On a drone, four rotor arms fold for transport. A hand-pressed latch keeps each one straight in flight.

Datum: the arm's axis in the joint face; x away from the fold pin, y toward the motor, mm.
- The lever turns on a hardened 4 mm pin at x 21.5, y 10, in a slot 12.2 wide in the arm's socket. The socket's flank is at x 16; beyond y 14 it is a 31 mm round.
- It holds a lip on the boom side. The lip's edge is at x 22.5 and its loaded face at y −4.
- A coil spring, 7 mm across and 10 long, pushes it shut from x 14, y 24.
- Pull between lip and pin: 1,650 N at peak thrust.
- Play at the lip at most 0.15 mm; levers interchange.
- It must release within 12° of swing.
- Outdoors; 1,600 a year.

I put the hook's contact in line with the pivot, both at x 21.5, so that the pull doesn't try to open the latch. The spring then only has to keep it shut.

The shank has to pass outside the lip, so it is loaded off centre. It is 4 × 12 mm, with its middle 4.1 mm from the line of pull: 34 MPa of tension plus 1,650 × 4.1 / 32 = 211 MPa of bending. I choose 7075-T6, which yields near 500 MPa, milled from flat bar, because the hook face must lie true to the pivot bore. It is anodised, because bare 7075 corrodes outdoors. The play at the lip is nominally 0.06 mm: 0.05 at the hook and 0.01 in the pivot bore.

The throat's two inner corners have a 1 mm radius. The one at the hook lies where the shank is most stressed, so a crack could start there if it were sharp, and a cutter that follows the outline can't leave sharp corners. The shank stands at x 23.6 to 27.6, so that the radius stays 0.1 mm clear of the lip's edge. With the shank 1 mm further in, the stress would be only 194 MPa, but the radius would overlap the lip by 0.9 mm. The stress is 34 + 211 = 245 MPa, about half of yield.

The hook overlaps the lip by 2.0 mm. Twelve degrees moves it 2.9 mm, so it clears. The tail runs to y 40 for a thumb and has a 2 mm deep seat for the spring. A sloped nose lets the hook ride over the lip, and a heel on the socket stops the closing swing.

The model, in OpenSCAD:

```openscad
// Fold lever. Origin and y as in the brief, but x runs toward the fold pin, so the lever lies at negative x.
//
// Its hook takes the boom side's lip in line with the pivot; a spring under its tail keeps it shut, and its heel stops on the socket.

$fn = 96;

FOLD_HALF = 16;
LIP = [22.5, 4, 1.5];
LEVER_PIVOT = [-21.5, 10];
LEVER_H = 12;
LEVER_HEEL = 1.5;
THROAT_R = 1;  // in the throat's inner corners; the shank stands out by as much, so that they clear the lip's edge
PIN_FREE = 4.03;
SPRING_Y = 24;
SPRING_SEAT = -14;
SPRING_D = 7;
SPRING_L = 10;
PLAY = 0.1;
eps = 0.01;

edge = -LIP[0] - PLAY;
catch = -LIP[1] - PLAY / 2;
heel = -FOLD_HALF - PLAY / 2;
back = SPRING_SEAT - SPRING_L;
shank = edge - THROAT_R;

// Hook, throat, heel, boss and tail, anticlockwise.
lever_corners = [
    [shank - 4, -9, 1.5], [edge - 1.7, -9, 0], [edge + 2.1, -5.2, 0], [edge + 2.1, catch, 0], [shank, catch, THROAT_R],
    [shank, LEVER_HEEL, THROAT_R], [heel, LEVER_HEEL, 0], [heel, 4.5, 2], [-17.5, 13, 3], [back + 2, 17, 3.5],
    [back + 2, 29, 20], [back + 0.5, 40, 1], [back - 2, 40, 1], [back - 2, 18, 20], [shank - 4, 10, 20]
];

function xy(c) = [c[0], c[1]];
function unit(v) = v / norm(v);

// The points of an arc of radius r that rounds corner p between its neighbours a and b.
function corner_arc(a, p, b, r) =
    let (
        u = unit(a - p),
        v = unit(b - p),
        half = acos(u * v) / 2,
        centre = p + unit(u + v) * r / sin(half),
        from = p + u * r / tan(half) - centre,
        start = atan2(from[1], from[0]),
        turn = 180 - 2 * half,
        sweep = cross(p - a, b - p) > 0 ? turn : -turn,
        steps = max(4, ceil($fn * turn / 360))
    )
    [for (i = [0 : steps]) centre + r * [cos(start + sweep * i / steps), sin(start + sweep * i / steps)]];

// A face through corners [x, y, radius].
module rounded(corners) {
    n = len(corners);
    polygon([
        for (i = [0 : n - 1])
            let (c = corners[i], p = xy(c))
            each c[2] > 0
                ? corner_arc(xy(corners[(i + n - 1) % n]), p, xy(corners[(i + 1) % n]), c[2])
                : [p]
    ]);
}

module lever() {
    difference() {
        linear_extrude(LEVER_H, center = true)
            rounded(lever_corners);
        translate([LEVER_PIVOT[0], LEVER_PIVOT[1], -LEVER_H / 2 - eps])
            cylinder(d = PIN_FREE, h = LEVER_H + 2 * eps);
        translate([SPRING_SEAT - SPRING_L, SPRING_Y, 0])
            rotate([0, 90, 0])
                cylinder(d = SPRING_D + 1, h = 5);
    }
}

lever();
```
